Two of these guide a floor tool up and down under a cleaning robot, and a robot has two such tools: 4,000 pieces a year.

Each stands on a yoke 12 mm thick with a 6.6 mm hole, and is screwed to it from below. From the yoke's top face, with the tool at work height:
- a plastic bush of 12 mm bore, fixed to the chassis, runs from 37 to 110 mm up;
- the yoke moves 35 mm up and 15 mm down, and this part must end the downward travel;
- it is put in from above, through the bush;
- its top may reach 133 mm, and must pass a 19 mm hole.

If the tool catches an edge, 105 N acts sideways on each piece, 84 mm below the yoke's top face. Dirty water and alkaline cleaner run down it.

A round bar with a head at its upper end can drop through the bush and still stop on it. The shank is 125 mm long: the bush ends at 110 mm, and 15 mm more is the permitted sink. The head is 16 mm across and 4 mm high, so the top lies at 129 mm and passes the 19 mm hole.

The shank is 11.9 mm, which gives 0.1 mm of play in the bush. With the tool fully down, 105 N acts 136 mm below the bush: 14.3 Nm, or 86 MPa, well under the yield of stainless 303. This grade turns freely and stands the wet.

The foot is tapped M6, 12 mm deep. A 20 mm screw leaves 8 mm for it after the yoke. This joint is the tighter limit, since 8.8 Nm needs about 4.8 kN of preload to keep the face shut. That takes about 6 Nm on the screw, and with a plain round head only friction at the foot would keep the rod from turning with it. So the head has two flats, 13 mm across, for a spanner; it still stops on the 12 mm bore. A 0.6 mm chamfer leads the rod into the bush.

CAD program (FreeCAD, mm):

```python
"""Guide rod."""

import math
import FreeCAD as App
import Part
from FreeCAD import Vector

YOKE_T = 12
ROCK_Z = 78
YOKE_TOP = ROCK_Z + YOKE_T / 2
SINK = 15
ROD_THREAD = 12
ROD_D = 12
ROD_FLATS = 13  # across the head, for a spanner
GUIDE_TOP = 194
PITCH = {6: 1}


def tan(degrees):
    return math.tan(math.radians(degrees))


def tapped(d, depth):
    """Blind tapped hole at the major diameter, over a core hole that runs three pitches deeper and ends in the drill's point."""
    core, floor = (d - PITCH[d]) / 2, depth + 3 * PITCH[d]
    thread = Part.makeCylinder(d / 2, depth)
    drill = Part.makeCylinder(core, floor)
    point = Part.makeCone(core, 0, core / tan(59), Vector(0, 0, floor))
    return thread.multiFuse([drill, point]).removeSplitter()


ROD_R, ROD_L = ROD_D / 2 - 0.05, GUIDE_TOP - YOKE_TOP + SINK

tip = Part.makeCone(ROD_R - 0.6, ROD_R, 0.6)
shank = Part.makeCylinder(ROD_R, ROD_L - 0.6, Vector(0, 0, 0.6))
head = Part.makeCylinder(8, 4, Vector(0, 0, ROD_L))
rod = tip.multiFuse([shank, head]).removeSplitter()

flats = Part.makeBox(ROD_FLATS, 2 * ROD_D, 3 * ROD_L, Vector(-ROD_FLATS / 2, -ROD_D, -1.5 * ROD_L))
rod = rod.common(flats)  # flattens the head alone: the shank is thinner
rod = rod.cut(tapped(6, ROD_THREAD))

result = rod.removeSplitter()
Part.show(result)
```
